A spot-welding gun's mounting plate has to stand 70 mm in front of a robot's tool face. Design the spacer between them.

The tool face is ISO 9409-1-100-6-M8: a recess 63 across and 6 deep, six M8 threads on a 100 mm circle from 30 deg, 22 deep, and an 8 mm dowel on that circle at 0 deg, standing out 8 mm. The gun's plate has six M8 screw holes in line with those threads, and two 8 mm locating holes, 9 mm deep, on the same circle, at 0 and 180 deg. The same M8 screws should hold plate and spacer together.

The load is 45 kg, spacer included, centred 254 mm from the tool face: 112 N m when level, and more when the arm stops. Guns are changed, and must return to the same place. 250 a year.

Guns come off and go back on, so the pin holes must keep their size. That is why I use C45, though it costs about 5.5 kg of the payload, where aluminium would cost 1.9.

The spacer is round and is turned from bar, then drilled in a jig. A spigot, 62.94 across and 5 long, centres it in the recess and stays 1 mm off its floor, so the flat faces carry the load.

The end flanges are 132 across and 16 thick. Between them a 120 mm waist takes off a little weight and still leaves 5.5 mm outside the screw holes. A 50 mm bore takes out the middle, which adds little stiffness.

Six 9 mm holes run the full length. One set of long screws then clamps plate, spacer and tool face together, with no threads in the spacer to wear. The dowel holes are 9 deep. One takes the tool face's pin; the other two hold pressed-in pins, one round and one diamond-shaped, that place the plate.

The model, in build123d:

```python
"""Gun adapter."""

import math
from collections import namedtuple
from build123d import *

PILOT = 0.06
LEAD = 1
TOOL_D, TOOL_CIRCLE, TOOL_RECESS, TOOL_RECESS_DEEP = 128, 100, 63, 6  # ISO 9409-1-100-6-M8
ADAPTER_LONG, ADAPTER_WAIST = 70, 120
Metric = namedtuple("Metric", "pitch clear head counterbore key spanner")
METRIC = {3: Metric(0.5, 3.4, 5.5, 6.5, 2.5, 5.5), 4: Metric(0.7, 4.5, 7, 8, 3, 7), 5: Metric(0.8, 5.5, 8.5, 9.5, 4, 8), 6: Metric(1, 6.6, 10, 11, 5, 10),
          8: Metric(1.25, 9, 13, 15, 6, 13), 10: Metric(1.5, 11, 16, 18, 8, 16), 12: Metric(1.75, 13.5, 18, 20, 10, 18), 14: Metric(2, 15.5, 21, 24, 12, 21),
          16: Metric(2, 17.5, 24, 26, 14, 24), 20: Metric(2.5, 22, 30, 33, 17, 30)}
FLIP = Rot(0, 180, 0)
FACING = {"+Z": Rot(0, 0, 0), "-Z": FLIP, "+X": Rot(0, 90, 0), "-X": Rot(0, -90, 0), "+Y": Rot(-90, 0, 0), "-Y": Rot(90, 0, 0)}


def tan(degrees):
    return math.tan(math.radians(degrees))


def polar(radius, degrees):
    return radius * math.cos(math.radians(degrees)), radius * math.sin(math.radians(degrees))


def bolt_circle(d, count, start=0):
    return [polar(d / 2, start + 360 * k / count) for k in range(count)]


def on(side, level, points=((0, 0),)):
    """Places on a face that looks toward side; the points give the two other coordinates, in the order x, y, z."""
    k = "XYZ".index(side[1])
    return [Pos(*p[:k], level, *p[k:]) * FACING[side] for p in points]


Holes = namedtuple("Holes", "name places d depth through tap pitch thread reamed sink_d sink", defaults=(False, 0, 0, 0, False, 0, 0))


def clearance(name, places, size, depth, sunk=0):
    return Holes(name, places, METRIC[size].clear, depth, True, sink_d=METRIC[size].counterbore if sunk else 0, sink=sunk)


def reamed(name, places, d, depth, through=False):
    return Holes(name, places, d, depth, through, reamed=True)


def drill(*patterns):
    """Cuts patterns of holes into the part that is being built."""
    for h in patterns:
        mouth = (h.tap or h.d) / 2
        points = [(0, 1), *([(h.sink_d / 2, 1), (h.sink_d / 2, -h.sink), (mouth, -h.sink)] if h.sink else [(mouth, 1)])]
        if h.through:
            points += [(mouth, -h.depth - 0.5), (0, -h.depth - 0.5)]
        else:
            points += [(mouth, -h.thread), (h.d / 2, -h.thread)] * bool(h.tap) + [(h.d / 2, -h.depth), (0, -h.depth - h.d / 2 / tan(59) * (h.d <= 25))]
        cutter = Solid.revolve(Face(Wire.make_polygon([(r, 0, z) for r, z in points])), 360, Axis.Z)
        with Locations(*h.places):
            add(cutter, mode=Mode.SUBTRACT)


def outline(*corners, plane=Plane.XY):
    """A polygon of (x, y) or (x, y, edge): a positive edge is a chamfer, a negative one a radius."""
    with BuildSketch() as sketch:
        Polygon(*[c[:2] for c in corners], align=None)
        for x, y, edge in [c for c in corners if len(c) > 2 and c[2]]:
            corner = sketch.vertices().sort_by_distance((x, y, 0))[0]
            chamfer(corner, edge) if edge > 0 else fillet(corner, -edge)
    face = sketch.face()
    return plane.location * (face if face.normal_at().Z > 0 else -face)


def section(*corners):
    """The half section of a round piece, from (diameter, z) or (diameter, z, edge)."""
    return outline(*[(d / 2, *rest) for d, *rest in corners], plane=Plane.XZ)


def dowel_holes(name, places, d, half):
    return reamed(name, places, d, half + 1)


TOOL_SCREWS_AT, TOOL_DOWEL_AT = bolt_circle(TOOL_CIRCLE, 6, 30), [polar(TOOL_CIRCLE / 2, 0)]
PLATE_DOWELS_AT = bolt_circle(TOOL_CIRCLE, 2)
ADAPTER_HOLES = [clearance("tool screws", on("+Z", ADAPTER_LONG, TOOL_SCREWS_AT), 8, ADAPTER_LONG), dowel_holes("tool dowel", on("-Z", 0, TOOL_DOWEL_AT), 8, 8),
                 dowel_holes("plate dowels", on("+Z", ADAPTER_LONG, PLATE_DOWELS_AT), 8, 8)]
ADAPTER_BORE, ADAPTER_RIM = 50, 16


def adapter_section():
    d, nose = TOOL_RECESS - PILOT, 1 - TOOL_RECESS_DEEP
    return section((ADAPTER_BORE, nose, 0.5), (d, nose, LEAD), (d, 0), (TOOL_D + 4, 0, LEAD), (TOOL_D + 4, ADAPTER_RIM), (ADAPTER_WAIST, ADAPTER_RIM), (ADAPTER_WAIST, ADAPTER_LONG - ADAPTER_RIM),
                   (TOOL_D + 4, ADAPTER_LONG - ADAPTER_RIM), (TOOL_D + 4, ADAPTER_LONG, LEAD), (ADAPTER_BORE, ADAPTER_LONG, 0.5))


profile = adapter_section()
holes = ADAPTER_HOLES

with BuildPart() as piece:
    revolve(profile)
    drill(*holes)

result = piece.part
```
